The front cover of a cleaning robot must come off forwards for service. Along each side edge it is held by two M5 screws, and each screw needs an anchor on the frame.

Measured from the nose (x, rearwards) and the centreline (y, outwards):
- Frame post: 30 mm square steel tube, front face at x 280, from y 389 to 419.
- Cover: 4 mm plastic, with its rear edge at x 278. Its inner face passes y 436.7 at x 250.7 and, carried on, would pass y 438.2 at x 280, so it runs 3° off the x axis.
- Screw: square to the cover, at x 250.7 on that inner face; driven from outside.
- Heights: 437 and 572 mm above the floor, on both sides of the machine.
- Load: 50 N in any direction per screw, from jolts at sills.
- Damp indoor air, splashes of disinfectant.
- 800 a year.

The anchor has to bridge from the post's front face to a cover that ends 2 mm ahead of it and lies at nearly a right angle to it. A single bent strip does that. I cut it by laser from 5 mm S235, 20 mm wide, and weld one leg flat on the post; the frame's powder coat then covers it.

The second leg is bent 3° off square, so that its outer face lies flat on the cover and the screw does not pull the plastic crooked. It runs forward to 10 mm beyond the screw. The M5 thread is cut straight into the strip: 5 mm gives one diameter of engagement, with no loose nut behind the cover.

At 50 N the bend sees 50 × 29.3 = 1465 N·mm. On a 20 × 5 section that is 18 MPa, so thickness is set by the thread. The strip is symmetrical about its mid-height, so turned over it fits the other side, and one part serves all four places.

The part in OpenSCAD (millimetres):

```openscad
// Nose bracket, as it sits on the side where y is positive.
//
// x and y are measured from the nose and the centreline; z = 0 is the strip's
// mid-height, which sits 437 or 572 above the floor.

$fn = 96;

WALL = 4;
NOSE_R = 1000;
NOSE_TURN = 16.4;
NOSE_FLAT = 8;
CORNER_R = 209;
DRAFT = 3;
TUBE = 30;
POST_X = 295;
POST_Y = 404;

FLANK = 90 - DRAFT;
FLANK_RUN = 18;

SHEET = 5;
WIDTH = 20;
BEND_R = 1.5 * SHEET; // inner radius
HOLE_D = 5;
HOLE_DEPTH = 12;

function way(a) = [-cos(a), sin(a)];

// Plan of the nose's rounded corner: the point where it has turned so far,
// run on along its tangent and moved outward.
function nose_point(turn, out = 0, run = 0) =
    [NOSE_R, 0]
    + way(NOSE_TURN) * (NOSE_R - CORNER_R)
    + way(NOSE_TURN + 90) * NOSE_FLAT
    + way(turn) * (CORNER_R + out)
    + way(turn + 90) * run;

function arc(centre, r, from, to, steps = 32) =
    [for (i = [0 : steps])
        let (a = from + (to - from) * i / steps)
        centre + r * [cos(a), sin(a)]];

x = POST_X - TUBE / 2;
corner = nose_point(FLANK, -WALL, (x - nose_point(FLANK, -WALL)[0]) / cos(DRAFT));
tip = nose_point(FLANK, -WALL, FLANK_RUN - 10);

// Sheet bent from the post's face onto the flank; its outer face runs through corner.
module fold() {
    post_out = [1, 0];
    flank_out = way(FLANK);
    outer_r = BEND_R + SHEET;
    centre = corner - (post_out + flank_out) * outer_r / (1 + post_out * flank_out);
    start = [x, POST_Y - 8];

    linear_extrude(height = WIDTH, center = true)
        polygon(concat(
            [start],
            arc(centre, outer_r, 0, 90 + DRAFT),
            [tip, tip - SHEET * flank_out],
            arc(centre, BEND_R, 90 + DRAFT, 0),
            [start - SHEET * post_out]
        ));
}

difference() {
    fold();
    translate(nose_point(FLANK, 0, FLANK_RUN))
        rotate([0, 90, 90 + DRAFT])
            translate([0, 0, -HOLE_DEPTH])
                cylinder(d = HOLE_D, h = HOLE_DEPTH);
}
```
